A finger must be able to release a small optical plug whose neighbours sit 6.25 mm away, and the plug must not snag when drawn backward through a bundle. Measured from the plug's front face and its axis, the latch's lever is 2.3 mm wide and ends at 13 mm, 5.9 mm above the axis, rising toward that end at 15°; pressing its end down by about 2.8 mm frees the plug, with 15 N of finger force at most. The piece sits on a square spigot of 3.7 mm side, from 14.2 to 19.1 mm, behind a 5 mm square band. It is pushed on from the cord's side over a 3 mm jacket, and a crimped sleeve of 3.85 mm diameter then closes the place at 20 mm. 400,000 are made a year, for damp air.

One nylon moulding, V-0 PA6, can be both collar and spring. The collar is 4.9 mm square with a 3.8 mm square bore, so the spigot keys it. Its 0.7 mm end wall has a 3.3 mm hole, which passes the jacket but not the sleeve; that traps it without glue.

The trigger is an arch, 3.2 mm wide, rooted at the rear. From there it rises forward at 32° to a rounded crest about 6.6 mm above the axis, and its tip covers the last 0.9 mm of the lever. Drawn backward, it shows other cords a slope instead of a free end.

The leaf is 0.38 mm thick in its middle and thickens toward a filleted root, to spread the bending. A hard finger could still overstrain it, so a heel under the leaf, 1.6 mm wide, lands on the collar after 0.9 mm. Four small ribs behind the crest keep the finger from slipping.

The model, in CadQuery:

```python
"""LC trigger collar."""

from math import radians, tan
import cadquery as cq

DRAFT, PLAY, EDGE = 0.6, 0.2, 0.15
SEAT_PLAY = 0.1
CORD_D = 3
CATCH_AT = 8.6
EAR_TOP = 4.7
LATCH_RISE = 15
BAND_END = 14.2
SPIGOT_SIDE, SPIGOT_CORNER, SPIGOT_END = 3.7, 0.3, 19.1
COLLAR_SIDE, COLLAR_CORNER, COLLAR_END = 4.9, 0.6, 20
COLLAR_HOLE = CORD_D + 0.3  # slides on the jacket
TRIGGER_AT = 12.1
TRIGGER_W = 3.2
TRIGGER_RISE = 32
CREST_AT, CREST_TOP, CREST_R = 14, 6.65, 1.5
TRIGGER_T, LEAF_AT, LEAF_T, LEAF_END = 0.5, 17, 0.45, 19.75  # upright thicknesses: the leaf thins from its root on, to bend evenly
TRIGGER_RIBS, RIB_PITCH, RIB_R = 4, 0.65, 0.22
HEEL_AT, HEEL_L, HEEL_W, HEEL_Z, HEEL_RISE = 15.6, 0.6, 1.6, 3.35, 24  # spares the leaf under a hard finger


def across(x):
    """The workplane across the axis at x."""
    return cq.Workplane("YZ", origin=(x, 0, 0))


def rounded_square(side, corner):
    return cq.Sketch().rect(side, side).vertices().fillet(corner)


def lever_top(x):
    return EAR_TOP + (x - CATCH_AT) * tan(radians(LATCH_RISE))


def lc_collar_core():
    """The collar's square bore, and the hole in its end wall, which the crimp sleeve traps."""
    floor = SPIGOT_END + PLAY
    length = floor - TRIGGER_AT
    flare = length * tan(radians(DRAFT))
    side = SPIGOT_SIDE + SEAT_PLAY
    mouth = rounded_square(side + 2 * flare, SPIGOT_CORNER + flare)
    end = rounded_square(side, SPIGOT_CORNER).moved(cq.Location(cq.Vector(0, 0, length)))
    bore = across(TRIGGER_AT).placeSketch(mouth, end).loft()
    hole = across(floor).circle(COLLAR_HOLE / 2).extrude(COLLAR_END - floor)
    return bore.union(hole)


def trigger_top(x, under=0):
    """A point on the trigger's back, or so far under it."""
    return x, CREST_TOP - (x - CREST_AT) * tan(radians(TRIGGER_RISE)) - under


def nearest(point):
    return cq.selectors.NearestToPointSelector((*point, 0))


roof, tip, heel_end = COLLAR_SIDE / 2, lever_top(TRIGGER_AT) + SEAT_PLAY, HEEL_AT + HEEL_L
crests = trigger_top(CREST_AT), trigger_top(CREST_AT, TRIGGER_T)

collar = (
    across(BAND_END)
    .rect(COLLAR_SIDE, COLLAR_SIDE)
    .extrude(COLLAR_END - BAND_END)
    .edges("|X")
    .fillet(COLLAR_CORNER)
    .faces("<X or >X")
    .edges()
    .chamfer(EDGE)
)

# trigger: an arch whose tip lies over the latch's lever, with ribs for the finger
side = (
    cq.Sketch()
    .polygon([
        (COLLAR_END, roof - EDGE), trigger_top(COLLAR_END), crests[0], (TRIGGER_AT, tip + TRIGGER_T), (TRIGGER_AT, tip), crests[1],
        trigger_top(LEAF_AT, LEAF_T), (LEAF_END, roof), (LEAF_AT, roof), (LEAF_AT, roof - EDGE), (COLLAR_END, roof - EDGE),
    ])
    .vertices(nearest(crests[0]) + nearest(crests[1]))
    .fillet(CREST_R)
    .reset()
    .vertices(nearest((LEAF_END, roof)))
    .fillet(0.12)
    .reset()
)
trigger = cq.Workplane("XZ").placeSketch(side).extrude(TRIGGER_W / 2, both=True)
ribs = (
    cq.Workplane("XZ")
    .pushPoints([trigger_top(CREST_AT + k * RIB_PITCH, RIB_R / 2) for k in range(1, TRIGGER_RIBS + 1)])
    .circle(RIB_R)
    .extrude(TRIGGER_W / 2, both=True)
)

# heel: its sole lands flat, just after the lever has met the band
heel = (
    cq.Workplane("XZ")
    .polyline([
        (HEEL_AT, HEEL_Z + HEEL_L * tan(radians(HEEL_RISE))), (heel_end, HEEL_Z),
        trigger_top(heel_end, EDGE), trigger_top(HEEL_AT, EDGE),
    ])
    .close()
    .extrude(HEEL_W / 2, both=True)
)

result = collar.union(trigger).union(ribs).union(heel).cut(lc_collar_core())
```
